- A walking trainer's two hip arms slide sideways to suit the wearer's hips. This part guides them; two lie parallel, 104 mm apart in height.
- Datum: the machine's middle plane, x = 0.
- End blocks have inner faces at x = ±275, with blind seats 20 mm in diameter and 18 deep.
- Two brackets, each with a 20.03 mm bore, support it from x = ±91.4 to ±104.1.
- Between bracket and end block, each slider runs on sintered bronze bushes with 20.05 mm bores, 60 mm long in all. Its middle travels from x = 134 to 207.
- Worst load: 2,900 N across the shaft at one slider, from half of a 135 kg load 288 mm ahead plus a leg drive's 107 N·m.
- The shaft is pushed through brackets and bushes at assembly.
- Wiped with disinfectant; no regular greasing. 120 a year.

Bronze bushes want a hard, smooth shaft that does not rust under disinfectant. Hardened, ground and chromed shafting is sold that way, so the part is cut to 586 mm, which is the distance between the floors of the two seats.

Bending decides whether it may be hollow. With the slider midway between bracket and end block, 171 mm apart, a point load of 2,900 N gives 2,900 × 171 / 4 = 124 N·m. A 20 mm tube with a 14 mm bore has a section modulus of 597 mm³, so the stress is 208 MPa, which is modest for this steel. The bore takes away 49% of the weight and only 24% of the bending strength.

Each end has a ground lead-in, 2 mm long and 0.5 deep. Without it the sharp hard edge would scrape the bronze as the shaft is pushed through. There are no shoulders or threads: the closed seats hold it endwise.

The part in build123d (millimetres):

```python
"""Width shaft. z runs along the machine's x, with z = 0 in the middle plane."""

from build123d import *

SHAFT_BORE = 14
LEAD_IN = (0.5, 2)
SHAFT_D = 20
SHAFT_SEAT = 18
BLOCK_X = 275


def turned(*profile, mode=Mode.ADD):
    """Revolves (diameter, z) corners about z."""
    with BuildSketch(Plane.XZ) as section:
        Polygon(*[(d / 2, z) for d, z in profile], align=None)
    revolve(section.sketch, Axis.Z, mode=mode)


def shafting(d, inside, low, high):
    deep, long = LEAD_IN
    return [(inside, low), (d - 2 * deep, low), (d, low + long), (d, high - long), (d - 2 * deep, high), (inside, high)]


WIDTH_SHAFT = shafting(SHAFT_D, SHAFT_BORE, -BLOCK_X - SHAFT_SEAT, BLOCK_X + SHAFT_SEAT)

with BuildPart() as shaft:
    turned(*WIDTH_SHAFT)

result = shaft.part
```
